- Inboard toothed disc of a two-disc sprocket that drives a robot's plastic link track.
- Track: 8 mm pitch, round knuckles 3.8 mm across to push on, with windows 3.4 mm wide for the teeth. It touches only 29 degrees of the sprocket, so the teeth must not wedge the links outward.
- The outboard disc has 18 teeth, and its teeth must line up with these. Three standoffs at 9.5 mm radius, 120 degrees apart, join the discs with M3 screws and carry this disc's torque.
- Centre: a 12 mm round coupling, which only locates it.
- Peak pull 34 N, which one tooth may have to take alone, in either direction.
- Grit and dry soil.
- 200 a year.

Eighteen teeth at 8 mm pitch put the knuckles' centres on a 23 mm radius. Each seat is an arc of 2.1 mm radius, 0.2 mm larger than the knuckle. The flanks are arcs about the next seat, so they stand square to the link and push along it, not outward. That matters with so little wrap. The tips reach 52 mm across.

I laser-cut the disc from 2 mm aluminium 5052-H32, then tumble and anodise it. Two millimetres leave 0.7 mm on each side in the track's window. A tooth is about 3.8 mm wide at the pitch line, so 34 N shears it with only 4.5 MPa.

The bore is a plain 12.2 mm circle, as the torque leaves through three 3.2 mm screw holes. Eighteen divides by three, so the teeth line up whichever holes meet. Three windows lighten the disc and leave 2.9 mm under the tooth seats.

The part in CadQuery (millimetres):

```python
"""Inner sprocket disc."""

import math
import cadquery as cq

SHEET = 2
M3_CLOSE = 3.2
PITCH = 8
SPACER_CIRCLE = 9.5
TEETH = 18
SPROCKET_D = 52
SEAT_R = 2.1
FLANK_SWEEP = 45
PITCH_R = PITCH / 2 / math.sin(math.pi / TEETH)
SPROCKET_WINDOW = (10.5, 18, 70, 3.2)
COUPLING_D = 12


def polar(radius, angle):
    """The point at a radius and an angle in degrees."""
    return radius * math.cos(math.radians(angle)), radius * math.sin(math.radians(angle))


def window(inner, outer, angle, corner):
    """A curved window about the +x axis."""
    return (
        cq.Workplane("XY")
        .moveTo(*polar(inner, -angle / 2))
        .lineTo(*polar(outer, -angle / 2))
        .threePointArc((outer, 0), polar(outer, angle / 2))
        .lineTo(*polar(inner, angle / 2))
        .threePointArc((inner, 0), polar(inner, -angle / 2))
        .close()
        .extrude(SHEET)
        .edges("|Z")
        .fillet(corner)
    )


def spoked(diameter, window_sizes, hole):
    """A disc with three windows and, between them, three holes for the spacers' screws."""
    opening = window(*window_sizes)
    disc = (
        cq.Workplane("XY")
        .circle(diameter / 2)
        .polarArray(SPACER_CIRCLE, 90, 360, 3)
        .circle(hole / 2)
        .extrude(SHEET)
    )
    for angle in (30, 150, 270):
        disc = disc.cut(opening.rotate((0, 0, 0), (0, 0, 1), angle))
    return disc


def toothed():
    """A sprocket disc without its bore: round seats for the knuckles, and flanks that are arcs about the next seat."""
    blank, half = spoked(SPROCKET_D, SPROCKET_WINDOW, M3_CLOSE), 180 / TEETH
    next_x, next_y = polar(PITCH, 90 + half)

    def flank(sweep):
        """A point on the upper flank, at an angle from the seat."""
        x, y = polar(PITCH - SEAT_R, half - 90 + sweep)
        return next_x + x, next_y + y

    start, middle, end = flank(0), flank(FLANK_SWEEP / 2), flank(FLANK_SWEEP)
    gap = (
        cq.Workplane("XY")
        .moveTo(*start)
        .threePointArc((-SEAT_R, 0), (start[0], -start[1]))
        .threePointArc((middle[0], -middle[1]), (end[0], -end[1]))
        .lineTo(*end)
        .threePointArc(middle, start)
        .close()
        .extrude(SHEET)
        .val()
    )
    gaps = (
        cq.Workplane("XY")
        .polarArray(PITCH_R, 90, 360, TEETH)
        .eachpoint(lambda loc: gap.moved(loc))
    )
    return blank.cut(gaps)


bore = cq.Workplane("XY").circle(COUPLING_D / 2 + 0.1).extrude(SHEET)

result = toothed().cut(bore)
```
